This is one side of a split yoke that grips a pan servo and carries a tilting camera platform. 100,000 a year, used indoors.

Datum: pan axis, seam plane, clamp underside; x forward, y up, z outward.

- Pan servo: case x -6.1 to 16.7, half-width 6.1 (whole widths vary from 11.8 to 12.5). Tabs x -10.85 to 21.45, y 2.6 to 5.1.
- Opposite half: clamp face x -12.9 to 23.5, y 0 to 10.5, with sockets that end 2.5 beyond the seam plane and start 0.8 inside its edge. Its 2 mm tapping screws arrive at x = -9.7 and 20.3, y = 7, and end at z = 4.8.
- Tilt axis: x = 28, y = 27. The servo horn there points rearward, outer face at z = 18.2. It is 1.5 thick, 12 long to its tip's centre, with a hub of radius 3.5 that reaches in to z = 13.9, tip radius 2.1 and small holes every 2 mm from 4.2.
- The platform swings 7 mm from the tilt axis. Above y = 13 its servo needs the room inside z = 13.6.

The horn delivers up to 0.15 N m. Both tilt bearings must line up.

Everything that matters here faces along the tilt axis, so I mould the half in PA6 with a straight pull that way.

The horn lies in a rim 2 mm high on the arm's outer face. At stall its tip pushes with 0.15/0.012 = 12.5 N, which the rim takes. The seat has 0.15 mm of play at its mouth and none at its floor, and the hub's bore is a light press, so one 1.5 mm screw from inside the arm draws the horn in tight. A recess 0.8 mm deep lets that screw's full thread pass through the horn.

The arm is 2.1 mm thick with its inner face at z = 14.1, clear of the tilting servo. Its tip radius, 5.3 mm in the outline at the seam plane and 5.05 mm at the arm's inner face after draft, clears the platform.

At the clamp, grooves with crush ribs hold the tabs. The face stops 0.25 mm short of the seam plane, so the screws squeeze the servo. Spigots reaching 2 mm past the seam plane line up the halves and lengthen the screws' hold.

The model, in build123d:

```python
"""Horn half. The horn's seat and the hub's bore taper, so that the horn's screw draws it in without play."""

from math import acos, asin, atan2, cos, degrees, dist, radians, sin, tan
from build123d import *

DRAFT = 1  # degrees, on the mouldings' deep walls
LEAN = tan(radians(DRAFT))
LEAD_IN, ROOT_R = 0.3, 0.4  # chamfer at mouths and ends, radius of inside corners
ON_FLOOR = (Align.CENTER, Align.CENTER, Align.MIN)
CASE_L = 22.8
CASE_W = 12.2
CASE_END = 6.1  # output axis to the nearer end
CASE_MID = CASE_L / 2 - CASE_END
TAB_SPAN, TAB_T = 32.3, 2.5
TAB_PITCH = 27.8
HORN_T = 1.5
HORN_HUB_R = 3.5
HORN_FIRST = 4.2
HORN_PITCH = 2
SINGLE_L = 12
ARM_TIP_R = 2.1
SMALL_CLEAR = 1.7
TILT_X, TILT_H = 28, 27
CLAMP_L, CLAMP_OUT, CLAMP_H, CLAMP_R = 36.4, 9.2, 10.5, 2.4
CLAMP_FRONT, CLAMP_REAR = CASE_MID + CLAMP_L / 2, CASE_MID - CLAMP_L / 2
CLAMP_BEVEL, BEVEL_DRAFT = 2, 6  # top rear edge; it runs out toward the flank
LEDGE_OUT, LEDGE_H, CREASE_H = 12.2, 8.1, 12.3
ARM_OUT, ARM_T, ARM_EDGE = 16.2, 2.1, 0.5
FLANK_FOOT, FLANK_TOP, FLANK_R = 12, 13, 1  # inner side of the flank
TIP_R, THROAT_R, KNEE_R = 5.3, 2, 4
KNEE, BACK_ANGLE = (13, 30.1), 37.3
WINDOW_FRONT, WINDOW_H, WINDOW_TOP_L, WINDOW_R = 17.8, (13.6, 23), 4.9, 1.2
GUSSET_PITCH, GUSSET_T, GUSSET_H = 14.6, 1.4, 5.1
SERVO_PLAY = 0.25
GROOVE_H = 5.1  # the grooves' upper side, which rests on the tabs
SEAM_GAP = 0.5  # the halves close on the servo and not on each other, for cases 11.8 to 12.5 wide
SEAM = SEAM_GAP / 2
JAW_L = 3  # each end of the window's floor bears on the case, where its end wall backs it
CRUSH = 0.05  # tapered ribs and seats give way by this
CRUSH_RIB_R = (0.1, 0.45)  # at the seam and at the groove's floor; it wedges the tab up against the groove's upper side
SPIGOT_L, SPIGOT_RIM, SPIGOT_PLAY = 2, 0.8, 0.05  # each end block enters the opposite half, which lines up the tilt bearings
RELIEF, RELIEF_H, RELIEF_R = 1.4, (1.6, 8.8), 0.3  # cores out the side wall
BLOCK_RELIEF = (26, 4.8)  # cores out the end blocks
CLAMP_SCREW_PITCH = 30
CLAMP_SCREW_H = 7
PILOT_D = 1.6
CLAMP_PILOT_L = 8
RIM_H, RIM_WALL, RIM_PLAY, RIM_EDGE = 2, 0.85, 0.15, 0.25  # the play is at the mouth, and none at the floor
ARM_HOLES = (HORN_FIRST + HORN_PITCH, HORN_FIRST + 3 * HORN_PITCH)  # behind the tilt axis, at the horn's second and fourth holes; one screw is used
HEAD_RECESS_W, HEAD_RECESS = 3.2, 0.8  # inside the arm, so that the screw's full thread runs through the horn
CLAMP_SCREWS = [(CASE_MID + side * CLAMP_SCREW_PITCH / 2, CLAMP_SCREW_H) for side in (-1, 1)]


def polar(r, angle):
    return (r * cos(radians(angle)), r * sin(radians(angle)))


def corners_at(sketch, *points):
    return [sketch.vertices().sort_by_distance((*point, 0))[0] for point in points]


def edges_at(part, z):
    """The edges that lie in the level z."""
    return part.edges().filter_by(lambda edge: all(abs((edge @ t).Z - z) < 1e-4 for t in (0, 0.5, 1)))


def tangent_point(centre, r, point, side):
    """Where a line from the point touches the circle, on its left (1) or right (-1) as seen from the centre."""
    angle = atan2(point[1] - centre[1], point[0] - centre[0]) + side * acos(r / dist(centre, point))
    return (centre[0] + r * cos(angle), centre[1] + r * sin(angle))


def teardrop(r_hub, r_tip, length):
    """Two circles and their tangents, along +x."""
    angle = 90 - degrees(asin((r_hub - r_tip) / length))
    (x0, y0), (x1, y1) = polar(r_hub, angle), polar(r_tip, angle)
    with BuildSketch() as shape:
        with BuildLine():
            ThreePointArc((x0, y0), (-r_hub, 0), (x0, -y0))
            Line((x0, -y0), (length + x1, -y1))
            ThreePointArc((length + x1, -y1), (length + r_tip, 0), (length + x1, y1))
            Line((length + x1, y1), (x0, y0))
        make_face()
    return shape.sketch


def yoke_outline():
    """Clamp and arm, seen along the tilt axis."""
    pivot, throat = (TILT_X, TILT_H), (CLAMP_FRONT, TILT_H - TIP_R)
    heel = (CLAMP_REAR, KNEE[1] - (KNEE[0] - CLAMP_REAR) * tan(radians(BACK_ANGLE)))
    crown = tangent_point(pivot, TIP_R, KNEE, -1)
    with BuildSketch() as outline:
        with BuildLine():
            Polyline(crown, KNEE, heel, (CLAMP_REAR, 0), (CLAMP_FRONT, 0), throat, (TILT_X, throat[1]))
            ThreePointArc((TILT_X, throat[1]), (TILT_X + TIP_R, TILT_H), crown)
        make_face()
        fillet(corners_at(outline, (CLAMP_REAR, 0), (CLAMP_FRONT, 0)), CLAMP_R)
        fillet(corners_at(outline, throat), THROAT_R)
        fillet(corners_at(outline, KNEE), KNEE_R)
    return outline.sketch


def yoke_section():
    """(y, z) section through clamp, ledge, flank and arm."""
    top, inside = TILT_H + 2 * TIP_R, ARM_OUT - ARM_T
    flank = [(CLAMP_H + FLANK_FOOT * LEAN, FLANK_FOOT), (FLANK_TOP, inside)]
    ledge = [(CREASE_H, ARM_OUT), (LEDGE_H, LEDGE_OUT), (LEDGE_H - (LEDGE_OUT - CLAMP_OUT) * LEAN, CLAMP_OUT)]
    with BuildSketch() as section:
        Polygon((-CLAMP_R, SEAM), (CLAMP_H, SEAM), *flank, (top, inside), (top, ARM_OUT), *ledge, (-CLAMP_R, CLAMP_OUT), align=None)
        fillet(corners_at(section, *flank), FLANK_R)
        fillet(corners_at(section, ledge[2]), ROOT_R)
    return section.sketch


def spigot_outline(rim):
    """The clamp's face at the seam, less a rim; the servo's window parts it in two."""
    with BuildSketch() as outline:
        with Locations((CASE_MID, CLAMP_H / 2)):
            Rectangle(CLAMP_L, CLAMP_H)
        fillet(outline.vertices().group_by(Axis.Y)[0], CLAMP_R)
        chamfer(corners_at(outline, (CLAMP_REAR, CLAMP_H)), CLAMP_BEVEL)
        offset(amount=-rim)
    return outline.sketch


def yoke_pockets(face):
    """All that is open toward the seam: the servo's window, the tabs' grooves, the reliefs and the rear bevel. face: the level at which the grooves begin."""
    floor, mouth = CASE_W / 2, min(face, SEAM)
    grown = SERVO_PLAY + 2 * (floor - face) * LEAN
    with BuildSketch(Plane.XY.offset(mouth)) as window:
        with Locations((CASE_MID, CLAMP_H / 2)):
            Rectangle(CASE_L + SERVO_PLAY + 2 * (floor - mouth) * LEAN, 2 * CLAMP_H)
    with BuildSketch(Plane.XY.offset(face)) as grooves:
        with Locations((CASE_MID, GROOVE_H - (TAB_T + SERVO_PLAY) / 2)):
            Rectangle(TAB_SPAN + grown, TAB_T + grown)
    with BuildPart() as pockets:
        extrude(window.sketch, amount=floor - mouth, taper=DRAFT)
        fillet(edges_at(pockets, floor), ROOT_R)
        extrude(grooves.sketch, amount=floor - face, taper=DRAFT)
        with BuildSketch(Plane.XY.offset(face)):
            with Locations((CASE_MID, GROOVE_H)):
                RectangleRounded(*BLOCK_RELIEF, 2 * ROOT_R)
        extrude(amount=floor - face, taper=DRAFT)
        for opening in (window, grooves):
            extrude(offset(opening.sketch, LEAD_IN, kind=Kind.INTERSECTION, mode=Mode.PRIVATE), amount=2 * LEAD_IN, taper=45)
        with Locations((CASE_MID, GROOVE_H - TAB_T + CRUSH - CRUSH_RIB_R[1], SEAM)):  # crush ribs
            with GridLocations(TAB_PITCH, 0, 2, 1):
                Cone(*CRUSH_RIB_R, floor - SEAM, align=ON_FLOOR, mode=Mode.SUBTRACT)
        with Locations((CASE_MID, CLAMP_H / 2, floor)):  # clear of the case between the jaws
            Box(CASE_L - 2 * JAW_L, 2 * CLAMP_H, SERVO_PLAY, align=ON_FLOOR)
        with BuildSketch(Plane.XY.offset(floor)):
            with Locations((CASE_MID, sum(RELIEF_H) / 2)):
                RectangleRounded(CASE_L - RELIEF, RELIEF_H[1] - RELIEF_H[0], ROOT_R)
        extrude(amount=RELIEF)
        fillet(edges_at(pockets, floor + RELIEF), RELIEF_R)
        with BuildSketch():
            with Locations((CLAMP_REAR, CLAMP_H)):
                RegularPolygon(CLAMP_BEVEL, 4)
        extrude(amount=FLANK_FOOT, taper=BEVEL_DRAFT)
    return pockets.part


def head_recess():
    with BuildPart() as recess:
        with BuildSketch(Plane.XY.offset(ARM_OUT - ARM_T)):
            with Locations((TILT_X - sum(ARM_HOLES) / 2, TILT_H)):
                SlotCenterToCenter(ARM_HOLES[1] - ARM_HOLES[0], HEAD_RECESS_W)
        extrude(amount=HEAD_RECESS)
    return recess.part


def yoke_blank():
    """What both halves share."""
    with BuildPart() as half:
        extrude(yoke_outline(), amount=ARM_OUT, taper=DRAFT)
        extrude(Plane.YZ * yoke_section(), amount=CLAMP_L, both=True, mode=Mode.INTERSECT)
        with BuildSketch(Plane.XY.offset(ARM_OUT)) as window:
            low, high = WINDOW_H
            knee = WINDOW_FRONT - WINDOW_TOP_L
            Polygon((WINDOW_FRONT, low), (WINDOW_FRONT, high), (knee, high), (knee - (high - low) / tan(radians(BACK_ANGLE)), low), align=None)
            fillet(window.vertices(), WINDOW_R)
        extrude(amount=-ARM_T, mode=Mode.SUBTRACT)
        fillet(edges_at(half, ARM_OUT).filter_by(lambda edge: edge.center().Y > CREASE_H + ARM_EDGE), ARM_EDGE)
        fillet(edges_at(half, CLAMP_OUT).filter_by(lambda edge: edge.center().Y < GUSSET_H + ARM_EDGE), ARM_EDGE)
        with BuildSketch(*[Plane.YZ.offset(CASE_MID + side * GUSSET_PITCH / 2) for side in (-1, 1)]):  # gussets under the ledge
            Polygon((GUSSET_H, CLAMP_OUT), (LEDGE_H, CLAMP_OUT), (LEDGE_H, LEDGE_OUT), align=None)
        extrude(amount=GUSSET_T / 2, both=True)
    return half.part


hub, tip, top = HORN_HUB_R + RIM_PLAY, ARM_TIP_R + RIM_PLAY, ARM_OUT + RIM_H
pivot, inside = Location((TILT_X, TILT_H), 180), ARM_OUT - ARM_T
with BuildPart() as half:
    add(yoke_blank())
    with BuildSketch(Plane.XY.offset(SEAM)):  # spigot
        add(spigot_outline(SPIGOT_RIM + SPIGOT_PLAY))
    extrude(amount=-SEAM - SPIGOT_L)
    chamfer(edges_at(half, -SPIGOT_L), LEAD_IN)
    add(yoke_pockets(-SPIGOT_L), mode=Mode.SUBTRACT)
    with BuildSketch(Plane.XY.offset(top)):  # rim round the horn
        add(pivot * teardrop(hub + RIM_WALL, tip + RIM_WALL, SINGLE_L))
    extrude(amount=-RIM_H - ARM_EDGE)
    fillet(edges_at(half, top), RIM_EDGE)
    with BuildSketch(Plane.XY.offset(top)):
        add(pivot * teardrop(hub, tip, SINGLE_L))
    extrude(amount=-HORN_T, taper=degrees(atan2(RIM_PLAY, HORN_T)), mode=Mode.SUBTRACT)
    chamfer(half.faces().sort_by(Axis.Z)[-1].inner_wires()[0].edges(), LEAD_IN)
    with Locations((TILT_X, TILT_H, inside)):
        Cone(HORN_HUB_R - CRUSH / 2, HORN_HUB_R, top - HORN_T - inside, align=ON_FLOOR, mode=Mode.SUBTRACT)
        with Locations(*[(-r, 0) for r in ARM_HOLES]):
            Hole(SMALL_CLEAR / 2)
    add(head_recess(), mode=Mode.SUBTRACT)
    with Locations(*[(x, y, -SPIGOT_L) for x, y in CLAMP_SCREWS]):
        Cylinder(PILOT_D / 2, CLAMP_PILOT_L, align=ON_FLOOR, mode=Mode.SUBTRACT)
    chamfer(edges_at(half, -SPIGOT_L).filter_by(lambda edge: edge.is_closed), LEAD_IN)

result = half.part
```
